Left upright member of a mirror door, 1,090 mm high. Heights are from mid-height; other positions from the outer edge and the rear face.

- Top and bottom rails: 43 x 15 mm, mitred at 45 degrees, each with two 6 x 25 mm dowels that start 18 and 27 mm from the outer edge.
- Mirror 2 mm, backing 3 mm and lining 1 mm thick; their edge is 37 mm from the outer edge. The glass needs 1 mm of room and a 6 mm lap in front.
- Three hinges at -425, 0 and +425. Leaf 45 x 14 x 1.2 mm, corners 3 mm; 2.5 x 10 mm screws 15 mm above and below its middle, 8 mm in. Shut, a hinge is 2.6 mm over both leaves, but the door may stand only 2 mm off the box.
- Fittings 9 mm thick on the rear, held by 3 x 20 mm screws 26 mm in, at -140, 120, 219 and 451.
- The door weighs 33 N, plus 20 N of jewellery.

The rails fix the section at 43 x 15 mm, so this is an MDF strip, mitred, rebated, drilled and painted.

The rebate is 7 mm wide, for 6 mm of lap and 1 mm of room, and 10 mm deep. That leaves a 5 mm lip in front. Glass, backing and lining fill 6 mm, so they end 4 mm below the rear face, clear of the fittings.

Surface-mounted hinges would hold the door 2.6 mm off the box. Recesses 1 mm deep bring that to 1.6 mm. They are 45.3 mm long and 14.3 mm wide, open at the outer edge, with the leaf's own 3 mm corners.

All screw pilots are 12 mm deep and stop 3 mm short of the painted front: 1.7 mm for the hinges, 2 mm for the fittings. The hinges are 850 mm apart, so the loaded door pulls the top one with only 53 x 150 / 850 = 9 N. Dowel holes 13.5 mm deep leave 1 mm spare each for glue.

CAD program (FreeCAD, mm):

```python
"""Hinge stile, lying along x: heights run from x = 0 at mid-height, with the top at +x."""

import FreeCAD as App
import Part
from FreeCAD import Vector

EDGE_R = 1  # eased edges of the boards
PLAY = 0.3  # room for the hinge leaves in their recesses
WIDTH = 300
HEIGHT = 1090
FRAME_W = 43
FRAME_T = 15
FRAME_LIP = 5
GLASS_LAP = 6
GLASS_ROOM = 1
DOWEL_D = 6
DOWEL_DEPTH = 13.5
DOWEL_AT = (18, 27)  # on each mitre, from the outer edge
HINGE_Z = (-425, 0, 425)
HINGE_L = 45
LEAF_W = 14
LEAF_R = 3
HINGE_RECESS = 1
LEAF_SCREW = 8  # from the board's edge
DOOR_SCREW_Z = (-15, 15)
SMALL_PILOT = 1.7
SCREW_PILOT = 2
FRAME_PILOT_DEPTH = 12
STRIP_L = 266
DOOR_RAIL_Z = (120, -140)
BATTEN_W, RACK_Z = 18, 335
EAR_BARS = 6
EAR_PITCH = 58
REBATE_W, REBATE_DEPTH = GLASS_LAP + GLASS_ROOM, FRAME_T - FRAME_LIP
STRIP_X = (STRIP_L - BATTEN_W) / 2  # screws of the door's hook rails and battens
BATTEN_SCREWS = (-(EAR_BARS / 2 - 1) * EAR_PITCH, (EAR_BARS / 2 - 1) * EAR_PITCH)
HINGE_DOOR_PILOTS = [(z + dz, LEAF_SCREW) for z in HINGE_Z for dz in DOOR_SCREW_Z]
STRIP_SCREW_Z = sorted([*DOOR_RAIL_Z, *[RACK_Z + dz for dz in BATTEN_SCREWS]])
STRIP_PILOTS = [(z, WIDTH / 2 - STRIP_X) for z in STRIP_SCREW_Z]
STILE_PILOTS = {SCREW_PILOT: STRIP_PILOTS, SMALL_PILOT: HINGE_DOOR_PILOTS}


def edges_along(shape, axis):
    """The straight edges of a box that run along the axis."""
    return [e for e in shape.Edges if abs(e.tangentAt(e.FirstParameter).dot(axis)) > 0.999]


def dowel_mouths(length):
    """The mouths of the dowel holes in a frame strip's two mitres, facing out of the wood."""
    return [
        (Vector(end * (length / 2 - at), at, -FRAME_T / 2), Vector(end, 1, 0))
        for end in (-1, 1)
        for at in DOWEL_AT
    ]


def board(length, width, thickness):
    """A strip along x with eased edges, its upper face on z = 0."""
    box = Part.makeBox(length, width, thickness, Vector(-length / 2, 0, -thickness))
    return box.makeFillet(EDGE_R, edges_along(box, Vector(1, 0, 0)))


def frame_strip(length):
    """A mitred strip, rear face up, its outer edge on y = 0."""
    outline = Part.makePolygon([
        Vector(-length / 2, 0, 0),
        Vector(length / 2, 0, 0),
        Vector(length / 2 - FRAME_W, FRAME_W, 0),
        Vector(-length / 2 + FRAME_W, FRAME_W, 0),
        Vector(-length / 2, 0, 0),
    ])
    mitred = Part.Face(outline).extrude(Vector(0, 0, -FRAME_T))
    strip = board(length, FRAME_W, FRAME_T).common(mitred)

    # rebate for the glass
    rebate = Part.makeBox(
        length, 2 * REBATE_W, REBATE_DEPTH, Vector(-length / 2, FRAME_W - REBATE_W, -REBATE_DEPTH)
    )
    strip = strip.cut(rebate)

    for mouth, normal in dowel_mouths(length):
        strip = strip.cut(Part.makeCylinder(DOWEL_D / 2, DOWEL_DEPTH, mouth, normal * -1))
    return strip


def stile():
    strip = frame_strip(HEIGHT)
    for d, places in STILE_PILOTS.items():
        for x, y in places:
            pilot = Part.makeCylinder(d / 2, FRAME_PILOT_DEPTH, Vector(x, y, -FRAME_PILOT_DEPTH))
            strip = strip.cut(pilot)
    return strip


def hinge_recess(z):
    length, width = HINGE_L + PLAY, 2 * (LEAF_W + PLAY)
    box = Part.makeBox(length, width, HINGE_RECESS, Vector(z - length / 2, -width / 2, -HINGE_RECESS))
    return box.makeFillet(LEAF_R, edges_along(box, Vector(0, 0, 1)))


result = stile()

# recesses for the hinge leaves
for z in HINGE_Z:
    result = result.cut(hinge_recess(z))

Part.show(result)
```
